Twelve septum vials have to come under a fixed needle, one after the other. Design the rotating carrier that they hang in.

The needle stands 50 mm from the axis of rotation. A vial has a 16.7 mm body and a 22 mm cap, and should drop in by hand. The needle pushes on a cap with up to 80 N; twelve vials weigh 0.25 kg. The carrier is clamped under a hub 40 mm across, with a 19.9 mm spigot, 3.5 mm long, and three M3 screws on a 15 mm radius at 60, 180 and 300 degrees, which enter from above.

A reflecting photo-sensor looks down from 11 mm above the upper face, 82 mm from the axis and straight outward of the needle. From your piece alone it must count stations and find one home position. At its level nothing else comes within 100 mm of the axis. Solvent may drip on it. 50 a year.

A flat disc does all of this, so it is laser-cut from 4 mm 5052 aluminium; only the three M3 holes are drilled and tapped afterwards. Tumbling takes the edges off for the hand, and bare aluminium stands the solvent drips.

The vial holes are 17 mm, 0.15 mm of play a side. The cap then rests on a ledge 2.5 mm wide, and 80 N over 153 mm² is 0.5 MPa. Twelve holes on the 50 mm radius leave 8.9 mm of metal between them.

The needle's push bends the disc at the hub's edge, 30 mm inward: 2400 N mm on a strip 40 mm wide and 4 mm thick is 23 MPa. The 4 mm also take the spigot with 0.5 mm to spare and give the M3 screws enough thread.

For the sensor there are 8 mm holes on the 82 mm radius, one per station. At one station a slot 20 mm long replaces the hole; it stays dark for longer, and that is home. A diameter of 190 mm leaves a solid rim outside them.

The part in CadQuery (millimetres):

```python
"""Carousel disc."""

import cadquery as cq

PLATE = 4
DISC_D = 190
VIALS = 12
VIAL_R = 50
VIAL_HOLE = 17
INDEX_R = 82
INDEX_HOLE = 8
HUB_PILOT = 20
HUB_SCREW_R = 15


carousel = (
    cq.Workplane("XY")
    .circle(DISC_D / 2)
    .circle(HUB_PILOT / 2)
    .extrude(PLATE)
    .faces(">Z")
    .workplane(origin=(0, 0, 0))
    .polarArray(VIAL_R, 0, 360, VIALS)
    .hole(VIAL_HOLE)
    .polarArray(INDEX_R, 0, 360, VIALS)
    .hole(INDEX_HOLE)  # the sensor counts the stations by these
    .pushPoints([(-INDEX_R, 0)])
    .slot2D(2.5 * INDEX_HOLE, INDEX_HOLE + 1, 90)
    .cutThruAll()  # home
    .polarArray(HUB_SCREW_R, 60, 360, 3)
    .hole(3)
)

result = carousel
```
